The electrics of a tow tug are reached from behind. Design the cover that closes the lower part of the back; a fitter must be able to take it off alone.

Heights are from the floor, widths from the centre line. At each side a panel offers a flat face from 455 to 515 mm, up to 632 mm high, with M6 threads at 473 mm, heights 245 and 575. The deck's rear edge spans 190 to 209 mm. A hitch plate, 190 mm wide and 212 to 332 mm high, stands out through the cover's plane. The chassis plate behind it is flush with the deck's edge, 416 mm wide and up to 340 mm high. The cover above begins at 612 mm.

A fuse hatch, 930 mm wide, laps over your top edge down to 586 mm, on a foam gasket. It needs M6 threads at height 601, at the centre and 226 mm to each side.

Low down, fit a bought louvred vent: 296 × 90 mm, opening 250 × 68 mm, M5 screws 276 mm apart. Splash water. 60 a year.

Everything it touches lies in one plane, so the cover is a flat sheet with no bends: 1.9 mm DC01, laser-cut, 980 × 417 mm. With the fuse hatch off, one person lifts it away after four M6 screws.

The lower edge is at 194 mm and laps the deck's edge by 15 mm, so water runs off outside. The upper edge stops 1 mm short of the cover above. The fuse hatch covers that joint out to 465 mm; behind the last 25 mm stands the side panel. A notch, 194 mm wide and open at the foot, leaves 2 mm round the hitch plate, so the hitch can stay on. The chassis plate and the deck's edge close that gap from behind.

The vent sits about midway between notch and side edge, 360 mm up. The chassis plate hides a corner of its opening, 43 × 14 mm or under 4%. Its screws and the hatch's three get clinch nuts, because the inside is out of reach once the cover is on.

The weak point is the long span of flat sheet between the side screws. The hatch's three screws steady its upper edge.

CAD program (build123d, mm):

```python
"""Rear cover."""

from build123d import *

UP = (0, 0, 1)
FRONT = (0, -1, 0)
BACK = (0, 1, 0)
LEFT = (-1, 0, 0)
SIDES = (-1, 1)
UNDER = (Align.CENTER, Align.CENTER, Align.MAX)


def seat(x, y, z, out=UP, across=None):
    """A place on a face, with its z axis pointing out of that face."""
    return Location(Plane((x, y, z), x_dir=across, z_dir=out))


def within(frame, places):
    return [frame * place for place in places]


SHEET = 1.9
CLEAR = {3: 3.4, 4: 4.5, 5: 5.5, 6: 6.6, 8: 9, 10: 11, 12: 13.5, 16: 17.5}
CLINCH = {3: (4.2, 6.3, 1.5), 5: (6.4, 8.7, 2), 6: (8.7, 11, 4)}  # hole, body diameter, body height
HALF = 520
REAR = 1040
WAIST = 612
LAP = 20
RETURN_X = 455  # where the panels end at the rear
DECK_Z = 190
REAR_SCREW_X = RETURN_X + 18
REAR_SCREWS = [seat(s * REAR_SCREW_X, REAR + SHEET, z, BACK) for s in SIDES for z in (245, 575)]
GASKET = (3, 2)  # of the fuse hatch, free and squeezed
FUSE_HATCH_Y = REAR + SHEET + GASKET[1]
FUSE_HATCH_PITCH = 226
SILL_SCREWS = [seat(k * FUSE_HATCH_PITCH, FUSE_HATCH_Y + SHEET, WAIST - 1 - LAP / 2, BACK) for k in (-1, 0, 1)]
VENT_SIZE = (296, 90, 1.5)
VENT_CUTOUT = (250, 68)
VENTS = [seat(-HALF, 431, 275, LEFT, FRONT), *(seat(s * (HALF + SHEET), 400, 770, (s, 0, 0), (0, s, 0)) for s in SIDES), seat(-290, REAR + SHEET, 360, BACK, LEFT)]
REAR_VENT = VENTS[3]
VENT_SCREWS = [Pos(s * 138, 0, VENT_SIZE[2]) for s in SIDES]
HITCH_Z = 272
HITCH_PLATE = (190, 120)


def holes(places, diameter, depth):
    with Locations(*places):
        Cylinder(diameter / 2, depth, align=UNDER, mode=Mode.SUBTRACT)


def outline(*points):
    """A polygon; a point's third number rounds that corner."""
    flat = [tuple(point[:2]) for point in points]
    area = sum(a[0] * b[1] - a[1] * b[0] for a, b in zip(flat, flat[1:] + flat[:1]))
    with BuildSketch() as shape:
        Polygon(*(flat if area > 0 else flat[::-1]), align=None)
        for x, y, *radius in points:
            if radius:
                fillet(shape.vertices().sort_by_distance((x, y, 0))[0], radius[0])
    return shape.sketch


def symmetric(*points):
    """An outline from its right half."""
    return outline(*points, *((-x, *rest) for x, *rest in reversed(points) if x))


def rounded(width, length, radius):
    with BuildSketch() as shape:
        RectangleRounded(width, length, radius)
    return shape.sketch


def prism(sketch, start, end, plane=Plane.XY, mode=Mode.ADD):
    """Extrudes a sketch between two heights over a plane."""
    extrude(plane.offset(start) * sketch, amount=end - start, dir=plane.z_dir, mode=mode)


def vent_opening(place):
    prism(rounded(*VENT_CUTOUT, 4), -SHEET, 0, Plane(place), Mode.SUBTRACT)
    holes(within(place, VENT_SCREWS), CLINCH[5][0], VENT_SIZE[2] + SHEET)


half, notch_x, notch_z = REAR_SCREW_X + 17, HITCH_PLATE[0] / 2 + 2, HITCH_Z + HITCH_PLATE[1] / 2 + 2
with BuildPart() as cover:
    prism(symmetric((notch_x, notch_z, 12), (notch_x, DECK_Z + 4, 3), (half, DECK_Z + 4, 10), (half, WAIST - 1, 10)), -REAR - SHEET, -REAR, Plane.XZ)
    holes(REAR_SCREWS, CLEAR[6], SHEET)
    holes(SILL_SCREWS, CLINCH[6][0], GASKET[1] + 2 * SHEET)
    vent_opening(REAR_VENT)

result = cover.part
```
